- Takes the drive from a servo motor's gear to the pinion shaft of a robot's forearm joint.
- Partner gear: 34 teeth, module 1.5, 20°, on an axis 75 mm away.
- Datum: the outer face of the shaft's bearing, with a fixed plate level with it. The partner's teeth lie 2.2 to 16.2 mm from there.
- Shaft: 15 mm, ending 14.8 mm from the datum, with an M5 screw and a 20 mm washer on its end. Its key is 5 mm wide, 12 mm long, and stands 2 mm proud.
- Only the bearing's inner ring, about 21 mm across its shoulder, may be touched.
- Walls begin 55 mm from the shaft's axis.
- 7.2 N m at peak, both ways, at up to 2,200 rpm; greased case.
- 60 a year.

The centre distance fixes the teeth: 2 × 75 / 1.5 - 34 = 66. The tip diameter is then 102 mm, 4 mm inside the walls.

At 7.2 N m the tooth force is 7.2 / 0.0495 = 145 N. On a 12 mm face that bends the teeth with only some 19 MPa. Wear decides, not strength: the joint reverses constantly and must keep its play. So the wheel is 16MnCr5, turned, broached, hobbed, case-hardened and ground. The teeth are thinned by 0.08 mm for running play.

A 22 mm hub, 3 mm long, rests on the bearing's inner ring and lifts the teeth clear of the fixed plate. They lie from 3 to 15 mm, inside the partner's wider face at both ends. The full length of 15 mm stands 0.2 mm past the shaft, so the washer clamps the wheel and not the shaft. The key sees 960 N on 24 mm², or 40 MPa.

The part in CadQuery (millimetres):

```python
"""J4 spur wheel."""

import math
import cadquery as cq

J4_PINION_BEARING = (15, 35, 11.75)
MODULE = 1.5
WHEEL_TEETH = 66
GEAR_W = 12
BACKLASH = 0.08
KEY = {8: (3, 1.2), 12: (4, 1.5), 14: (5, 2), 15: (5, 2), 16: (5, 2), 19: (6, 2.5), 24: (8, 3)}  # DIN 6885: width, height over the shaft
KEY_PLAY = 0.3


def polar(radius, angle, x=0, y=0):
    return x + radius * math.cos(math.radians(angle)), y + radius * math.sin(math.radians(angle))


def keyed(shaft, start, end):
    """The keyway that takes a shaft's key along +x."""
    width, height = KEY[shaft]
    top = shaft / 2 + height + KEY_PLAY
    return cq.Workplane("XY", origin=(0, 0, start)).center(top / 2, 0).rect(top, width).extrude(end - start)


WHEEL_HUB = 3


def spur(teeth, start, end):
    """Involute teeth of 20 degrees, the first one on +x."""
    pitch = MODULE * teeth / 2
    base, root, tip = pitch * math.cos(math.radians(20)), pitch - 1.25 * MODULE, pitch + MODULE

    def involute(r):
        a = math.acos(base / r)
        return math.degrees(math.tan(a) - a)

    def half(r):
        return math.degrees((math.pi * MODULE / 2 - BACKLASH) / 2 / pitch) + involute(pitch) - involute(r)

    foot, step = max(base, pitch - MODULE), 360 / teeth
    flank = (foot, (foot + tip) / 2, tip)
    profile = cq.Workplane("XY", origin=(0, 0, start)).moveTo(*polar(foot, -half(foot)))
    for k in range(teeth):
        rising = [polar(r, k * step - half(r)) for r in flank]
        falling = [polar(r, k * step + half(r)) for r in flank[::-1]]
        profile = (
            profile.threePointArc(rising[1], rising[2])
            .threePointArc(polar(tip, k * step), falling[0])
            .threePointArc(falling[1], falling[2])
            .threePointArc(polar(root, (k + 0.5) * step), polar(foot, (k + 1) * step - half(foot)))
        )
    return profile.close().extrude(end - start)


def spur_gear(teeth, shaft, hub, length, width):
    return (
        spur(teeth, length - width, length)
        .union(cq.Workplane("XY").circle(hub / 2).extrude(length - width))
        .cut(cq.Workplane("XY").circle(shaft / 2).extrude(length))
        .cut(keyed(shaft, 0, length))
    )


WHEEL_HUB_D = 22


def make_j4_spur_wheel():
    return spur_gear(WHEEL_TEETH, J4_PINION_BEARING[0], WHEEL_HUB_D, WHEEL_HUB + GEAR_W, GEAR_W)


result = make_j4_spur_wheel()
```
